- Carries the work seat in front of a boring spindle and leaves a side window for loading. It turns at 4,000 rpm.
- Datum: the spindle's nose face, 95 mm across on a flange 20 mm thick, with six M10 threads on 76 mm. The body must be trued on it by 0.25 mm each way.
- A pusher slides on the axis in a bush, 48 mm outside, at 4 to 49 mm; a wiper, 50 mm outside, sits at 52 to 59 mm. The pusher's face moves from 81 to 123 mm.
- An end plate with the work seat mounts at 140 mm: spigot 102 mm, 13 mm long, four M8 screws on 125 mm. The seat must stay parallel to the nose within microns.
- Parts up to 70 mm across enter from the side between 81 and 126 mm.
- Clamping pulls the end plate away with 7.0 kN.
- Equal spindles stand 165 mm apart. Coolant and chips are present.
- We build 40 yearly.

The end plate has to be tied to the nose while the side stays open, so the body is a cup whose front is cut to two cheeks. It is turned from 42CrMo4 bar to 143 mm, which leaves 22 mm between neighbours, and flats 70 mm apart open the 102 mm bore into a window.

At the flats the bore alone would leave a 74 mm gap. Bevels at 45 degrees widen the narrowest place to 80 mm, so a 70 mm part goes in easily.

The cheeks are 20.5 mm thick for stiffness. Together they have about 3,000 mm², so 7,000 N gives 2.3 MPa and stretches their 80 mm by less than 0.001 mm.

A 95.5 mm recess leaves the 0.25 mm of truing, done by four radial set screws. Three M10 screws through 11.5 mm holes hold the body: 7,000 / (3 x 58) = 40 MPa.

Milling frees stress in the bar, so the body is stress relieved before the nose face and centring bores are finished. The cheek ends are then ground parallel to that face.

CAD program (CadQuery, mm):

```python
"""Fixture body. z = 0 at its rear face, 15.5 mm behind the spindle's nose face; z points away from the spindle."""

import math
import cadquery as cq

EDGE = 0.5  # broken edge
LEAD = 1  # lead-in
DRILL_POINT = 118
TAP_PAST, TAP_ROOM = 2, 3  # pitches by which a thread goes past its screw, and the drill past the thread
PITCH = {4: 0.7, 5: 0.8, 6: 1, 8: 1.25, 10: 1.5, 12: 1.75}
END_SCREW = (8, 20)
FIXTURE_SET = (10, 12)
NOSE_X = 201
NOSE_D = 95
NOSE_CIRCLE = 76
FIXTURE_X, FIXTURE_D, FIXTURE_L, FIXTURE_STEP, FIXTURE_FLATS, FIXTURE_R = 185.5, 143, 155.5, 76.5, 70, 5
WINDOW_D, WINDOW_FLOOR, WINDOW_R, WINDOW_MOUTH = 102, 75.5, 3, 87
FIXTURE_FLOAT, FIXTURE_SET_Z, FIXTURE_SCREWS, FIXTURE_HOLE_D = 0.5, 8, 3, 11.5  # four set screws true it on the nose flange
FIXTURE_SET_SPOT_D, FIXTURE_SET_SPOT_DEEP = 12, 10
WIPER = (38, 50, 7)
WIPER_SUNK = 1
PUSHER_BUSH, PUSHER_BUSH_Z, PUSHER_LAND_D = (38, 48, 45), 19.5, 41  # a land stops bush and wiper
FIXTURE_RECESS_L, WIPER_Z = NOSE_X - FIXTURE_X, WINDOW_FLOOR - WIPER_SUNK - WIPER[2]
END_CIRCLE = 125
END_GRIP = 6.5
END_ANGLES = (23, 162, 198, 342)  # one screw is out of step, so that the plate goes on one way only


def half_section(*corners):
    """Half the section of a turned piece. A corner is (diameter, z); a third value chamfers it or, if negative, rounds it."""
    points = [(d / 2, z) for d, z, *_ in corners]
    section = cq.Sketch().polygon(points + points[:1])
    for d, z, size in (corner for corner in corners if len(corner) == 3):
        section.reset().vertices(cq.selectors.NearestToPointSelector((d / 2, z, 0)))
        section = section.chamfer(size) if size > 0 else section.fillet(-size)
    return section.reset()


def drilled(d, depth):
    """A blind hole down from z = 0, with the drill's point."""
    point = d / 2 / math.tan(math.radians(DRILL_POINT / 2))
    return (
        cq.Workplane("XZ")
        .polyline([(0, 0), (0, -depth - point), (d / 2, -depth), (d / 2, 0)])
        .close()
        .revolve(360, (0, 0, 0), (0, 1, 0))
    )


def tapped(d, engaged):
    """A blind tapped hole down from z = 0."""
    pitch = PITCH[d]
    thread = cq.Workplane("XY").circle(d / 2).extrude(-(engaged + TAP_PAST * pitch))
    return thread.union(drilled(round(d - pitch, 1), engaged + (TAP_PAST + TAP_ROOM) * pitch))


recess, land = FIXTURE_RECESS_L, PUSHER_BUSH_Z + PUSHER_BUSH[2]
section = half_section(
    (NOSE_D + FIXTURE_FLOAT, 0, EDGE), (FIXTURE_D, 0, EDGE), (FIXTURE_D, FIXTURE_L, EDGE), (WINDOW_D, FIXTURE_L, EDGE), (WINDOW_D, WINDOW_FLOOR, -WINDOW_R),
    (WIPER[1], WINDOW_FLOOR, EDGE), (WIPER[1], WIPER_Z), (PUSHER_LAND_D, WIPER_Z), (PUSHER_LAND_D, land), (PUSHER_BUSH[1], land),
    (PUSHER_BUSH[1], recess, LEAD), (NOSE_D + FIXTURE_FLOAT, recess))
body = cq.Workplane("XZ").placeSketch(section).revolve(360, (0, 0, 0), (0, 1, 0))

# two flats open the bore into a window between two cheeks
flats = (
    cq.Workplane("YZ", origin=(-FIXTURE_D, 0, FIXTURE_STEP + FIXTURE_L / 2))
    .rarray(FIXTURE_FLATS + FIXTURE_D, 1, 2, 1)
    .rect(FIXTURE_D, FIXTURE_L)
    .extrude(2 * FIXTURE_D)
    .edges("|X")
    .fillet(FIXTURE_R)
)
body = body.cut(flats)

# the cheeks' inner edges are bevelled at 45 degrees
apex, reach = (FIXTURE_FLATS - WINDOW_MOUTH) / 2, WINDOW_MOUTH / 2 + FIXTURE_R
bevel = (
    cq.Workplane("XY", origin=(0, 0, FIXTURE_STEP))
    .polyline([(0, apex), (reach, apex + reach), (-reach, apex + reach)])
    .close()
    .extrude(FIXTURE_L)
)
body = body.cut(bevel).cut(bevel.mirror("XZ"))

screw_holes = (
    cq.Workplane("XY")
    .polarArray(NOSE_CIRCLE / 2, 0, 360, FIXTURE_SCREWS)
    .circle(FIXTURE_HOLE_D / 2)
    .extrude(FIXTURE_L)
)
body = body.cut(screw_holes)

# the set screws' threads lie under plain mouths
set_hole = (
    drilled(FIXTURE_SET_SPOT_D, FIXTURE_SET_SPOT_DEEP)
    .union(cq.Workplane("XY").circle(FIXTURE_SET[0] / 2).extrude(-(FIXTURE_D - NOSE_CIRCLE) / 2))
    .rotate((0, 0, 0), (0, 1, 0), 90)
    .translate((FIXTURE_D / 2, 0, FIXTURE_SET_Z))
)
for angle in (0, 90, 180, 270):
    body = body.cut(set_hole.rotate((0, 0, 0), (0, 0, 1), angle))

end_hole = tapped(END_SCREW[0], END_SCREW[1] - END_GRIP).translate((END_CIRCLE / 2, 0, FIXTURE_L))
for angle in END_ANGLES:
    body = body.cut(end_hole.rotate((0, 0, 0), (0, 0, 1), angle))

result = body
```
